Two of these tie six bench modules into one unit, which is lifted by their ends and weighs up to 200 kg. Measured from the first rail's centre, the twelve 30 mm wide rails lie at 0 and 184 mm, repeating every 235 mm, and their undersides are 60 mm above the bench. The front beam is held to each rail by an M8 x 40 bolt from below, into a nut in the rail's slot. The rear beam carries six gear housings on M8 screws from above, at 37 and 147 mm in each module; 30 mm behind that screw line, five M8 foot stems rise through it at 235 mm and every 235 mm after. Make both beams alike, for 40 a year.

Shared by two beams, 200 kg puts 981 N on each. Spread over the length, that gives 981 × 1.379/8 = 169 N m at the middle.

I take 30 × 60 mm slotted profile in 6063-T6, laid flat. It leaves 30 mm above the bench, and its two rows of slots are 30 mm apart, as the gear housings' screws and the feet require. The section modulus at a hole is about 4.1 cm³, so the stress is 41 MPa. Alone, the beam would sag by about 8 mm during lifting, which I accept for a rare move.

It is sawn to 1,379 mm, 10 mm past the outer rails' centres. Twelve 9 mm holes go through the rear core, one at each rail. In front they take the rail bolts, and behind they take the foot stems. One drilling pattern therefore serves both beams, and slot nuts take the gear housings' screws without further holes.

The model, in build123d:

```python
"""Base beam. Along x from its left end; its rear core is pierced at every rail, for a bolt in front and a foot's stem behind"""

from build123d import *

STATIONS = 6
PITCH = 235
LAST = STATIONS - 1
END = LAST * PITCH
UP, DOWN = Vector(0, 0, 1), Vector(0, 0, -1)
RIGHT = Vector(1, 0, 0)
SIDES = (-1, 1)
BASE = (Align.CENTER, Align.CENTER, Align.MIN)
CLEAR = {3: 3.4, 4: 4.5, 5: 5.5, 6: 6.6, 8: 9}
PROFILE, PROFILE_R, CORE_BORE = 30, 2, 6.8
HALF = PROFILE / 2
SLOT_W, SLOT_LIP, SLOT_INSIDE, SLOT_WALL, SLOT_FLOOR_W, SLOT_DEPTH = 8.2, 2.2, 16.5, 3, 8.9, 9
RAIL_X = 92
RAIL_XS = [i * PITCH + s * RAIL_X for i in range(STATIONS) for s in SIDES]
BEAM_OVER = 10
BEAM_CAVITY = 9
BEAM_L = END + 2 * (RAIL_X + BEAM_OVER)


def at(point, way=UP, x_dir=None):
    """A place whose z points along way."""
    return Plane(point, x_dir=x_dir, z_dir=way).location


def drill(d, way, spots, depth, lead=0):
    """Holes that run from the spots along way, with a lead-in chamfer."""
    with Locations(*(at(spot, way) for spot in spots)):
        Cylinder(d / 2, depth, align=BASE, mode=Mode.SUBTRACT)
        if lead:
            Cone(d / 2 + lead, d / 2, lead, align=BASE, mode=Mode.SUBTRACT)


def outline(*corners):
    """A face inside corners of (x, y[, radius])."""
    with BuildSketch() as shape:
        Polygon(*(c[:2] for c in corners), align=None)
        for x, y, *radius in corners:
            if radius:
                fillet(shape.vertices().sort_by_distance((x, y, 0))[0], radius[0])
    face = shape.face()
    return face if face.normal_at().Z > 0 else -face


def t_slot():
    """A slot that opens toward +x, from the middle of the profile's core."""
    floor, lip = HALF - SLOT_DEPTH, HALF - SLOT_LIP
    flank = [(HALF + 1, SLOT_W / 2), (lip, SLOT_W / 2), (lip, SLOT_INSIDE / 2), (lip - SLOT_WALL, SLOT_INSIDE / 2), (floor, SLOT_FLOOR_W / 2)]
    return outline(*flank, *((x, -y) for x, y in flank[::-1]))


def beam_section():
    """Two cores, each with three slots, and a cavity between them."""
    quarter = [(SLOT_DEPTH, SLOT_FLOOR_W / 2), (BEAM_CAVITY / 2, SLOT_DEPTH), (BEAM_CAVITY / 2, HALF - SLOT_LIP)]
    half = quarter + [(-x, y) for x, y in quarter[::-1]]
    with BuildSketch() as shape:
        RectangleRounded(2 * PROFILE, PROFILE, PROFILE_R)
        with Locations(*(Location((s * HALF, 0), angle) for s in SIDES for angle in (90, -90, 90 - 90 * s))):
            add(t_slot(), mode=Mode.SUBTRACT)
        with GridLocations(PROFILE, 0, 2, 1):
            Circle(CORE_BORE / 2, mode=Mode.SUBTRACT)
        Polygon(*half, *((-x, -y) for x, y in half), align=None, mode=Mode.SUBTRACT)
    return shape.sketch


with BuildPart() as beam:
    extrude(Plane.YZ * beam_section(), BEAM_L, dir=RIGHT)
    drill(CLEAR[8], DOWN, [(x - RAIL_XS[0] + BEAM_OVER, HALF, HALF) for x in RAIL_XS], PROFILE)

result = beam.part
```
